- Purpose: keep dust and chips off the screw heads at the root of a robot's lower arm.
- Datum: the shoulder axis on the root's flat outer face; y to the rear, z up the arm.
- To be covered: fourteen M16 heads, sunk 2 mm below the face in a 30 mm wide arc of 92 mm radius, from 130 to 364 degrees, and a plug on the axis.
- The head at (−59.1, 70.5) must stay reachable through a 20 mm opening, which a bought push-in plug closes.
- Fixing points: M6 threads at (−140, 120), (−87.5, −76.1), (30, −112) and (112, −30).
- A gas spring swings past 25 mm above the face.
- No load but its own weight and knocks.
- 1,500 a year.

All the screw heads lie below the face, so a flat sheet is enough and no bend is needed. It is 2 mm DC01, laser-cut and painted. With button-head screws it stands about 5 mm high, which leaves some 20 mm to the passing spring.

The arc of heads reaches to a radius of 107. The outline stays outside that all along the arc, and widens at the upper corner to reach the thread at (−140, 120). Its corners are rounded, by up to 70 mm along the lower edge.

The four screw holes are 7 mm for M6, so the cover goes on even if a thread in the casting is slightly off. The fifth hole, 20 mm, takes the plug. A screw head lies 2 mm under the sheet there, so the plug's catches must reach less than 2 mm below it. The 14 mm hexagon key of an M16 screw, 16 mm over its corners, passes through it.

The part in CadQuery (millimetres):

```python
"""Shoulder cover. The brief's y and z are x and y here; the sheet lies on the root's face at z = 0."""

import math
import cadquery as cq


def polar(radius, angle, about=(0, 0)):
    return (about[0] + radius * math.cos(math.radians(angle)), about[1] + radius * math.sin(math.radians(angle)))


COVER_THICK = 2
COVER_HOLE = 7
ROOT_COVER = [(-168, 146, 22), (-132, 50, 60), (-136, -5, 40), (-110, -52, 30), (-106, -90, 16), (-48, -126, 70), (48, -126, 70), (110, -82, 70), (134, -10, 70), (126, 146, 22)]  # y, z, corner radius
COVER_PLUG_AT, COVER_PLUG = polar(92, 130), (20, 26)  # hole, head
ROOT_COVER_THREADS = [(-140, 120), *[polar(116, a) for a in (221, 285, 345)]]

cover = cq.Workplane("XY").polyline([(x, y) for x, y, _ in ROOT_COVER]).close().extrude(COVER_THICK)
for x, y, radius in ROOT_COVER:
    cover = cover.edges(cq.selectors.NearestToPointSelector((x, y, COVER_THICK / 2))).fillet(radius)

cover = (
    cover.faces(">Z").workplane(origin=(0, 0, 0))
    .pushPoints(ROOT_COVER_THREADS).hole(COVER_HOLE)
    .faces(">Z").workplane(origin=(0, 0, 0))
    .pushPoints([COVER_PLUG_AT]).hole(COVER_PLUG[0])
)

result = cover
```
